On a welding robot the wires rise through the middle of the turning base. Above it they must be held exactly on the turning axis, and then led on to a conduit.

Datum: the upright pad that carries this piece, with a running level toward the back and b up, from the middle of the pad's two M6 threads.
- Pad threads at a = ±11, b = 0.
- Turning axis at a = 60, 14 mm behind the plane of the pad's face. The bought cable clip's eye lies 14 mm off its seat and 22 mm aside from its M6 screw.
- Conduit clamp on the same side, centred at a = 150, b = 35; two M6 screws 40 mm apart, one above the other.
- A servo fills the space beyond a = −45.
- Allow a 100 N pull in any direction at the clamp, if a cable snags.
- Weld spatter; 300 a year.

Pad, clip and clamp all sit in one plane: the clip's eye reaches 14 mm from its seat, just the distance from pad to axis. A flat plate therefore does the whole job without a bend, cut by laser from S235 and powder-coated.

The clip's thread is at a = 82, which puts its eye at a = 60, on the axis. The outline wraps round the front fixing hole, the clip's thread and the two clamp threads with 13 mm radius, so it deepens toward the clamp and ends at a = −24, clear of the servo.

A sideways pull of 100 N bends it about the rear fixing hole: 13.9 N m on 27.7 × 6² / 6 = 166 mm³ gives 84 MPa. At 3 mm thickness it would be four times that, above the steel's yield. Six millimetres also gives the M6 threads one diameter of length, so no nuts are needed.

CAD program (build123d, mm):

```python
"""Cable mast. The brief's a is x + 60 and its b is y - 455; the plate lies on the pad's face at z = 0."""

import math
from typing import NamedTuple
from build123d import *

PITCH = {3: 0.5, 4: 0.7, 5: 0.8, 6: 1, 8: 1.25, 10: 1.5, 12: 1.75, 16: 2, 33: 2}
CLEAR = {3: 3.4, 4: 4.5, 5: 5.5, 6: 6.6, 8: 9, 10: 11, 12: 13.5, 16: 17.5}
LEAD = 0.5  # lead-in chamfer of seats and spigots
CUT = Mode.SUBTRACT
MIDDLE = (0, 0)


class Pocket(NamedTuple):
    """A recess or window with round corners; with r = 0 it is a face, open all round."""
    axis: str
    centre: tuple
    size: tuple
    top: float
    floor: float
    r: float = 0


class Holes(NamedTuple):
    """Like holes from top to floor. kind: drilled, flat (a counterbore), reamed, reamed blind, tapped (blind) or tapped through."""
    axis: str
    centres: list
    d: float
    top: float
    floor: float
    kind: str = "drilled"


def spot(axis, centre, level):
    """The point at a level along an axis; centre holds the other two coordinates."""
    point = list(centre)
    point.insert("XYZ".index(axis), level)
    return tuple(point)


def way(axis, sign):
    return spot(axis, MIDDLE, 1 if sign > 0 else -1)


def plane(axis, level):
    return {"X": Plane.YZ.offset(level), "Y": Plane.XZ.offset(-level), "Z": Plane.XY.offset(level)}[axis]


def on(axis, centre, level, sign=1, turn=0):
    """The place of a round part whose own z runs along an axis."""
    return Location(Plane(spot(axis, centre, level), plane(axis, 0).x_dir, way(axis, sign))) * Rot(0, 0, turn)


def polar(radius, angle, centre=MIDDLE):
    return centre[0] + radius * math.cos(math.radians(angle)), centre[1] + radius * math.sin(math.radians(angle))


def circle_of(count, d, centre=MIDDLE, start=None):
    """A bolt circle; unless told otherwise its holes straddle the centre lines."""
    return [polar(d / 2, (180 / count if start is None else start) + 360 * k / count, centre) for k in range(count)]


def outline(circles):
    """The face inside a band laid counter-clockwise round circles (u, v, radius); radius 0 is a corner."""
    if len(circles) == 1:
        return Face(Wire.make_circle(circles[0][2], Plane(circles[0][:2])))
    normals = []
    for (u, v, r), (s, t, q) in zip(circles, circles[1:] + circles[:1]):
        normals.append(math.degrees(math.atan2(t - v, s - u) - math.acos((r - q) / math.hypot(s - u, t - v))))
    edges = []
    for k, (u, v, r) in enumerate(circles):
        before, after, (s, t, q) = normals[k - 1], normals[k], circles[(k + 1) % len(circles)]
        if r:
            edges.append(Edge.make_three_point_arc(*(polar(r, a, (u, v)) for a in (before, before + (after - before) % 360 / 2, after))))
        edges.append(Edge.make_line(polar(r, after, (u, v)), polar(q, after, (s, t))))
    return Face(Wire(edges))


def disc(axis, centres, d, a, b, mode=Mode.ADD):
    """Extrudes circles from level a to level b."""
    with BuildSketch(plane(axis, a)) as sketch:
        with Locations(*(centres if isinstance(centres, list) else [centres])):
            Circle(d / 2)
    extrude(sketch.sketch, amount=abs(b - a), dir=way(axis, b - a), mode=mode)


def slab(axis, centres, size, a, b, r=0, mode=Mode.ADD):
    """Extrudes rectangles with corner radius r from level a to level b."""
    with BuildSketch(plane(axis, a)) as sketch:
        with Locations(*(centres if isinstance(centres, list) else [centres])):
            RectangleRounded(*size, r) if r else Rectangle(*size)
    extrude(sketch.sketch, amount=abs(b - a), dir=way(axis, b - a), mode=mode)


def prism(axis, corners, a, b, mode=Mode.ADD):
    """Extrudes an outline of corners (u, v) or circles (u, v, radius)."""
    extrude(plane(axis, a) * outline([(*c, 0)[:3] for c in corners]), amount=abs(b - a), dir=way(axis, b - a), mode=mode)


def spin(profile, axis="Z", centre=MIDDLE, mode=Mode.ADD):
    """Revolves a profile of corners (diameter, level) or (diameter, level, fillet radius)."""
    with BuildSketch(Plane(on(axis, centre, 0) * Location(Plane.XZ))) as sketch:
        Polygon(*[(p[0] / 2, p[1]) for p in profile], align=None)
        for d, level, r in (p for p in profile if len(p) == 3):
            fillet(sketch.vertices().sort_by_distance((d / 2, level, 0))[0], r)
    revolve(sketch.sketch, Axis(spot(axis, centre, 0), way(axis, 1)), mode=mode)


def drill_depth(holes):
    """A blind tapped hole is drilled two pitches past its thread."""
    return abs(holes.top - holes.floor) + (2 * PITCH[holes.d] if holes.kind == "tapped" else 0)


def machine(*cuts):
    """Takes seats, pockets and holes out of the part that is being built."""
    for cut in cuts:
        out = 1 if cut.top > cut.floor else -1
        if isinstance(cut, Pocket):
            slab(cut.axis, cut.centre, cut.size, cut.top, cut.floor, cut.r, CUT)
        elif isinstance(cut, Holes):
            disc(cut.axis, cut.centres, cut.d, cut.top, cut.floor, CUT)
            if cut.kind == "tapped":
                disc(cut.axis, cut.centres, round(cut.d - PITCH[cut.d], 1), cut.floor, cut.top - out * drill_depth(cut), CUT)
            if cut.kind == "reamed blind":
                disc(cut.axis, cut.centres, cut.d - 0.2, cut.floor, cut.floor - 2 * out, CUT)
        elif cut.fit:
            spin([(0, cut.floor), (cut.d, cut.floor), (cut.d, cut.top - out * LEAD), (cut.d + 2 * LEAD, cut.top), (0, cut.top)], cut.axis, cut.centre, CUT)
        else:
            disc(cut.axis, cut.centre, cut.d, cut.top, cut.floor, CUT)


class HoseClamp(NamedTuple):
    """Two elastomer jaws under a steel cover plate, DIN 3015-1. It stands on z = 0, its bore along y."""
    bore: float
    length: int
    height: int
    pitch: int


J2_CLAMP = HoseClamp(26.9, 59, 42, 40)


def jaw_screws(clamp, centre=MIDDLE, turn=0):
    return circle_of(2, clamp.pitch, centre, turn)


CLIP_EYE = (22, 14)
MAST_LEVEL = 455
MAST_THICK = 6
MAST_END = (90, 490)
MAST_FOOT = (-60, MAST_LEVEL)
MAST_HOLES = circle_of(2, 22, MAST_FOOT, 0)
MAST_THREADS = Holes("Z", [(CLIP_EYE[0], MAST_LEVEL), *jaw_screws(J2_CLAMP, MAST_END, -90)], 6, MAST_THICK, 0, "tapped through")

clip, *clamp = MAST_THREADS.centres
with BuildPart() as part:
    prism("Z", [(*c, 13) for c in (MAST_HOLES[1], clip, *clamp)], 0, MAST_THICK)
    disc("Z", MAST_HOLES, CLEAR[6], 0, MAST_THICK, CUT)
    machine(MAST_THREADS)

result = part.part
```
